We need the front of a benchtop centrifuge, carrying its controls; 3,000 a year. The mains board stands close behind it. Users wipe it with 70% ethanol and press knobs with 4 N.

Outline: it meets lid and housing 165 mm before the rotor's axis. The lid is 320 wide, with a top arched from 236 mm above the bench to 242. Below, it meets the base 42 mm above the bench, whose bowed front reaches 236 before the axis. Lid and base have sunk seam lines, 0.8 wide and 0.5 deep, 136 either side of the middle; the panel carries them on.

Controls lie on a plane leaning back 32°. Its origin is 231 before the axis and 153 above the bench; x right, u up the slope:
- knobs Ø33 at (±61, 36), keys Ø15.5 at (±18, 23), oval key 15 × 13 at (117, 6); flanges behind must hold them in
- display pane 59 × 24 at (0, 66)
- control board, 16 behind: (±38, 16), (±70, 64), (100, 10)
- lock frame, 44 behind, M4, removed for service: (±95, −21), (±95, 31)

The panel has to join lid, housing and base in one outline and hold every control square to a sloping face. I mould it in flame-retardant ABS, because the mains board is close behind, with walls of 3 mm, or 2.8 in the middle of the control face.

All openings and bosses point along the normal of the control face, and the tool opens along the same line. Rear and underside are open, so the core can leave backwards and down without slides.

The control face is hollowed into the bowed front. Openings are 0.5 mm larger all round than the knobs and 0.3 mm larger than the keys, so the flanges behind catch. The display's window is 53 × 18 mm, which leaves a 3 mm ledge for gluing the pane.

Five slim bosses take the control board's tapping screws. The four for the lock frame have M4 metal inserts, since threads in ABS would wear with repeated service. All are cored against sink marks outside, but that alone isn't enough: where they meet the 3 mm front, their walls are 2.3 to 3.2 mm thick, and about 1.8 is the most that front bears without a mark. So the inside of the front has a groove round each boss's foot, about 1.5 mm wide and 1 mm deep, and the cores run 1 mm into the front. With 2 mm of front left there, the largest ball that fits into the thickest foot is 3.3 mm across, the same as for a 1.8 mm wall on the full 3 mm; without groove and deeper core it would be 3.9.

Six sunk ticks round each knob thicken clockwise, to show which way is more.

CAD program (CadQuery, mm):

```python
"""Front panel."""

import math
import cadquery as cq

HALF, REAR, JOINT_Y = 160, 161, -165  # JOINT_Y: where the front panel meets housing and lid
BASE_TOP = 42
SHOULDER = 236
CROWN = 6
WALL = 3
SEAM_X, SEAM_W, SEAM_DEPTH = 136, 0.8, 0.5
POST_Y, POST_BULGE, FRONT_Y, BOW, LEAN = -200, (151, -211.5), -218, 10, 9
SIDE_DRAFT = 1.5
SLOPE = 32
FACE = cq.Plane(
    origin=(0, -231, 153),
    xDir=(1, 0, 0),
    normal=(0, -math.cos(math.radians(SLOPE)), math.sin(math.radians(SLOPE))),
)
SCOOP_HALF, SCOOP_SPAN, SCOOP_ENDS = 140, (-4, 110), [(-221.5, 176), (-223, 246)]
KNOBS = [(-61, 36), (61, 36)]
KNOB_D = 33
KEYS = [(-18, 23), (18, 23)]
KEY_D = 15.5
STANDBY = (117, 6)
STANDBY_SIZE = (15, 13)
WINDOW_AT, WINDOW, PANE, PANE_SEAT = (0, 66), (53, 18), (59, 24, 1.5), -3.5
CONTROL_Z = -16
CONTROL_SCREWS = [(-38, 16), (38, 16), (-70, 64), (70, 64), (100, 10)]
PANEL_SCREWS, FRAME_DEPTH = [(x, u) for x in (-95, 95) for u in (-21, 31)], -44


def on_face(height):
    """The workplane at a height above the control face."""
    return cq.Workplane(FACE).workplane(offset=height)


def under_crown(inset):
    """All that lies under the arched top of lid and panel."""
    r = (HALF**2 + CROWN**2) / (2 * CROWN)
    half = HALF + 10
    edge = SHOULDER + CROWN - r + math.sqrt((r - inset) ** 2 - half**2)
    return (
        cq.Workplane("XZ")
        .moveTo(-half, -300)
        .lineTo(half, -300)
        .lineTo(half, edge)
        .threePointArc((0, SHOULDER + CROWN - inset), (-half, edge))
        .close()
        .extrude(300, both=True)
    )


def plan(z, inset):
    """The outline from above: bowed front, corner posts and sides."""
    forward = LEAN * (SHOULDER - z) / (SHOULDER - BASE_TOP)
    draft = math.tan(math.radians(SIDE_DRAFT))
    rear, side = JOINT_Y + 10, HALF + 10 * draft
    post_x, post_y = HALF - (JOINT_Y - POST_Y + forward) * draft, POST_Y - forward
    bulge_x, bulge_y = POST_BULGE[0], POST_BULGE[1] - forward
    seam_y = FRONT_Y - forward
    outline = (
        cq.Workplane("XY", origin=(0, 0, z))
        .moveTo(-side, rear)
        .lineTo(-post_x, post_y)
        .threePointArc((-bulge_x, bulge_y), (-SEAM_X, seam_y))
        .threePointArc((0, seam_y - BOW), (SEAM_X, seam_y))
        .threePointArc((bulge_x, bulge_y), (post_x, post_y))
        .lineTo(side, rear)
        .close()
        .val()
    )
    return outline.offset2D(-inset, "intersection")[0] if inset else outline


def seams(rear=REAR + 10):
    """Two thin slabs in which the seam lines of panel, lid and base lie."""
    return (
        cq.Workplane("XY")
        .pushPoints([(-SEAM_X, rear - 210), (SEAM_X, rear - 210)])
        .box(SEAM_W, 420, 260, centered=(True, True, False))
    )


def scoop(back):
    """What is taken away to leave the hollow control face."""
    rows = []
    for u, (y, z) in zip(SCOOP_SPAN, SCOOP_ENDS):
        middle, end = FACE.toWorldCoords((0, u, 0)), cq.Vector(0, y, z)
        reach = cq.Vector(SCOOP_HALF, 0, 0)
        rows.append(cq.Edge.makeBezier([end - reach, middle * 2 - end, end + reach]))
    hollow = cq.Face.makeRuledSurface(*rows)
    return cq.Solid.extrudeLinear(hollow, FACE.zDir * 70).moved(cq.Location((0, back, 0)))


def panel_body(inset):
    """The panel as a solid; it runs 10 on past its rear edge."""
    top = SHOULDER + 10
    body = cq.Solid.makeLoft([plan(z, inset) for z in (BASE_TOP - 2, top)], True)
    return cq.Workplane(obj=body).intersect(under_crown(inset)).cut(scoop(1.1 * inset))


def cones(points, depth, bottom, top, height):
    """Cones that rise from a depth below the control face."""
    cone = cq.Solid.makeCone(bottom, top, height)
    return on_face(depth).pushPoints(points).eachpoint(lambda at: cone.moved(at), True, True)


def panel_bosses():
    """Bosses for control board and lock frame, and the seat of the display pane."""
    bosses = (
        cones(CONTROL_SCREWS, CONTROL_Z, 3.1, 3.6, 30)
        .union(cones(PANEL_SCREWS, FRAME_DEPTH, 4.3, 4.9, 60))
        .union(on_face(PANE_SEAT).center(*WINDOW_AT).rect(*PANE[:2]).extrude(6))
        .intersect(panel_body(WALL / 2))
    )
    cores = (
        cones(CONTROL_SCREWS, CONTROL_Z, 1.15, 0.9, 25)
        .union(on_face(FRAME_DEPTH).pushPoints(PANEL_SCREWS).circle(2.5).extrude(9))
        .union(cones(PANEL_SCREWS, FRAME_DEPTH, 2.45, 1.3, 60))
        .intersect(panel_body(WALL - 1))
    )
    # against sink marks, the front is thinned by 1 round each boss's foot, as it is under the cores
    grooves = (
        cones(CONTROL_SCREWS, CONTROL_Z, 5, 4.8, 30)
        .union(cones(PANEL_SCREWS, FRAME_DEPTH, 6.3, 6.1, 60))
        .intersect(panel_body(WALL - 1))
    )
    return bosses, cores, grooves


bosses, cores, grooves = panel_bosses()

ticks = on_face(-2)  # the dials' ticks grow toward more time and more speed
for k in range(6):
    spots = [
        cq.Location((*at, 0), (0, 0, 1), 40 - 12 * k) * cq.Location((0, KNOB_D / 2 + 6, 0))
        for at in KNOBS
    ]
    ticks = ticks.pushPoints(spots).rect(3.2, 0.8 + 0.5 * k)
marks = ticks.extrude(12).union(seams()).cut(panel_body(SEAM_DEPTH))

openings = (
    on_face(-12)
    .pushPoints(KNOBS)
    .circle(KNOB_D / 2 + 0.5)
    .pushPoints(KEYS)
    .circle(KEY_D / 2 + 0.3)
    .pushPoints([STANDBY])
    .ellipse(*[size / 2 + 0.3 for size in STANDBY_SIZE])
    .extrude(24)
)
window = (
    on_face(-12)
    .center(*WINDOW_AT)
    .placeSketch(cq.Sketch().rect(*WINDOW).vertices().fillet(1))
    .extrude(24)
)

# the panel ends at the joint and at the top of the base
room = cq.Workplane("XY", origin=(0, JOINT_Y - 50, BASE_TOP)).rect(400, 100).extrude(250)

panel = (
    panel_body(0)
    .cut(panel_body(WALL))
    .cut(grooves)  # before the bosses, which fill the middle again
    .union(bosses)
    .cut(cores)
    .cut(marks)
    .cut(openings)
    .cut(window)
    .intersect(room)
)

result = panel
```
